Wanted: the piece that joins a drone's arm tube to its fold hinge, 1200 a year. Datum: the fold axis, x along the open arm, which rises 5° outward, z up and square to it.

The tube is 30 mm (±0.1) outside with a 1 mm wall. Its axis is 3.3 above the datum, it starts at x 16, and it has an M3 cross hole at x 23. It must be replaceable, and must neither turn nor pull out.

The hinge has a 6 mm pin between cheeks 21 apart. Two flanged bushes run on it, 8 outside and 5 long, with flanges 10 x 1. The open arm stops against the cheeks' front faces at x 6, from z 10 upwards; the folded arm stops on their undersides, also 6 from the axis. A catch presses down on the arm between x -11 and -15.5, at about z 2. Its underside falls inward at 7° from level, which is 2° from the arm. A 3.2 mm hole through both cheeks, at x 0.55 and z 12, takes a pin that locks the open arm.

A rotor's thrust gives 51 N m, so pin and stop each take 4.3 kN. Two 4.5 mm leads and a signal lead pass from the tube through the hinge, open or folded.

Stop, pivot and tube seat must keep their places to each other under 4.3 kN, so the socket is milled from one block of 6061 and anodised.

A 33.5 mm sleeve holds 28 mm of tube in a 30.12 bore. Behind it a 10 mm floor ends flat at x 6, where it meets the cheeks' faces in both positions. Two ears, 18.9 over all, carry the bushes; with the flanges they fill 20.9 of the 21 mm gap. The ears run on as tails to x -15.5 for the catch, and meet the floor with radii of 3 mm underneath and 0.8 mm at their outer sides.

The gap of 10 between the ears takes two 4.5 leads side by side, and an opening of 10 x 24 lets them through the floor.

A 2 mm slit under the sleeve runs out in the cross bolt's hole, so two M2.5 screws can close it on a tube that is slightly under size. The M3 cross bolt stops the tube turning or leaving.

CAD program (CadQuery, mm):

```python
"""Arm socket."""

import math
import cadquery as cq

M3_CLEAR = 3.2
M25 = 2.5
M25_CLEAR = 2.7
LEAD_IN = 0.4
ARM_D = 30
CLAMP_PLAY = 0.12
DIHEDRAL = 5
STOP_OUT = 6
CORNER_R = 2.5
SAFETY_HOLE = (-0.5, 12)  # from the fold axis, level and plumb, not along the arm; takes the buyer's pin, to lock the open arm
BUSH_D = 8
ARM_UP, SLEEVE_D, SLEEVE_END, ARM_SEAT = 3.3, 33.5, 44, 16
EAR_FOOT_R, EAR_SIDE_R = 3, 0.8  # the ears have rounded roots, on a floor that is solid up to the tube
EAR_GAP, EAR_SPAN, EAR_TOP, EAR_BACK, EAR_R, EAR_ROOT_R = 10, 18.9, 16.5, -5, 6, 3.5
TAIL_END, TAIL_TOP, TAIL_BOTTOM, TAIL_R = -15.5, 2.5, -7, 7
LEAD_WAY_Z, LEAD_WAY_H, LEAD_WAY_R = 1.8, 24, 4
ARM_BOLT_X = 23
LUG_W, LUG_L, LUG_OUT, LUG_SCREWS_X, LUG_SCREW_OUT = 10, 14, 23.5, (33.5, 40.5), 20.3
SLEEVE_SLIT, SLEEVE_SLIT_L = 2, 20  # it runs out in the cross bolt's hole, so that the sleeve also grips a tube that is 0.1 under
LUG_R = 3
WEDGE = 7


def turned(x, y, angle):
    c, s = math.cos(math.radians(angle)), math.sin(math.radians(angle))
    return (x * c - y * s, x * s + y * c)


def rounded(corners):
    """An outline through (x, y, radius) corners."""
    outline = cq.Sketch().polygon([c[:2] for c in corners + corners[:1]])
    for x, y, radius in corners:
        if radius:
            outline = outline.reset().vertices(cq.selectors.NearestToPointSelector((x, y, 0))).fillet(radius)
    return outline.reset()


def lead_in(d, mouth, inward):
    """The chamfer at the mouth of a bore."""
    return cq.Workplane(obj=cq.Solid.makeCone(d / 2 + LEAD_IN, d / 2, LEAD_IN, cq.Vector(*mouth), cq.Vector(*inward)))


def collar(d, lug_w, lug_out):
    """A collar with its clamp lug toward -z, at the sleeve's mouth."""
    return (
        cq.Workplane("YZ", origin=(SLEEVE_END - LUG_L, 0, ARM_UP))
        .circle(d / 2)
        .extrude(LUG_L)
        .moveTo(0, -lug_out / 2)
        .rect(lug_w, lug_out)
        .extrude(LUG_L)
        .edges("|X")
        .edges(">>Z[1]")
        .fillet(CORNER_R)
    )


def ear_outline():
    """The latch lies on the tail's top."""
    toe, tail = TAIL_BOTTOM - EAR_FOOT_R - 0.1, TAIL_TOP + (TAIL_END - EAR_BACK) * math.tan(math.radians(WEDGE - DIHEDRAL))
    return rounded([(STOP_OUT, TAIL_BOTTOM, EAR_FOOT_R), (STOP_OUT, toe, 0), (ARM_SEAT, toe, 0), (ARM_SEAT, EAR_TOP, 0), (EAR_BACK, EAR_TOP, EAR_R),
                    (EAR_BACK, TAIL_TOP, EAR_ROOT_R), (TAIL_END, tail, 0), (TAIL_END, TAIL_BOTTOM, TAIL_R)])


def ears():
    inner, outer, toe = EAR_GAP / 2, EAR_SPAN / 2, EAR_SPAN / 2 + EAR_SIDE_R + 0.1
    plan = [(TAIL_END - 1, inner, 0), (ARM_SEAT, inner, 0), (ARM_SEAT, toe, 0), (STOP_OUT, toe, 0), (STOP_OUT, outer, EAR_SIDE_R), (TAIL_END - 1, outer, 0)]
    side = cq.Workplane("XZ").placeSketch(ear_outline()).extrude(EAR_SPAN, both=True)
    beyond = cq.Workplane("YZ", origin=(STOP_OUT, 0, 0)).rect(3 * SLEEVE_D, 3 * SLEEVE_D).extrude(SLEEVE_END)
    ear = cq.Workplane("XY").placeSketch(rounded(plan)).extrude(SLEEVE_D, both=True).intersect(side).cut(beyond)
    return ear.mirror("XZ", union=True)


socket = (
    cq.Workplane("YZ", origin=(STOP_OUT, 0, ARM_UP))
    .circle(SLEEVE_D / 2)
    .extrude(SLEEVE_END - STOP_OUT)
    .union(collar(SLEEVE_D, LUG_W, LUG_OUT))
)
socket = socket.edges("|Y").edges("<Z").fillet(LUG_R)
socket = socket.union(ears())

bore = cq.Workplane("YZ", origin=(ARM_SEAT, 0, ARM_UP)).circle((ARM_D + CLAMP_PLAY) / 2).extrude(SLEEVE_END - ARM_SEAT)
socket = socket.cut(bore).cut(lead_in(ARM_D + CLAMP_PLAY, (SLEEVE_END, 0, ARM_UP), (-1, 0, 0)))

lead_way = (
    cq.Workplane("YZ", origin=(STOP_OUT, 0, LEAD_WAY_Z))
    .rect(EAR_GAP, LEAD_WAY_H)
    .extrude(ARM_SEAT - STOP_OUT)
    .edges("|X")
    .fillet(LEAD_WAY_R)
)
socket = socket.cut(lead_way)

ear_holes = (
    cq.Workplane("XZ")
    .circle(BUSH_D / 2)
    .moveTo(*turned(*SAFETY_HOLE, -DIHEDRAL))
    .circle(M3_CLEAR / 2)
    .extrude(EAR_SPAN, both=True)
)
socket = socket.cut(ear_holes)
for side in (-1, 1):
    socket = socket.cut(lead_in(BUSH_D, (0, side * EAR_SPAN / 2, 0), (0, -side, 0)))

lug_screws = cq.Workplane("XZ").pushPoints([(x, ARM_UP - LUG_SCREW_OUT) for x in LUG_SCREWS_X])
socket = socket.cut(lug_screws.circle(M25 / 2).extrude(LUG_W / 2, both=True))
socket = socket.cut(lug_screws.circle(M25_CLEAR / 2).extrude(-LUG_W))

arm_bolt = cq.Workplane("XY", origin=(ARM_BOLT_X, 0, ARM_UP)).circle(M3_CLEAR / 2).extrude(SLEEVE_D, both=True)
socket = socket.cut(arm_bolt)

slit = cq.Workplane("XY").box(SLEEVE_SLIT_L, SLEEVE_SLIT, LUG_OUT).translate((SLEEVE_END - SLEEVE_SLIT_L / 2, 0, ARM_UP - LUG_OUT / 2))
socket = socket.cut(slit)

result = socket
```
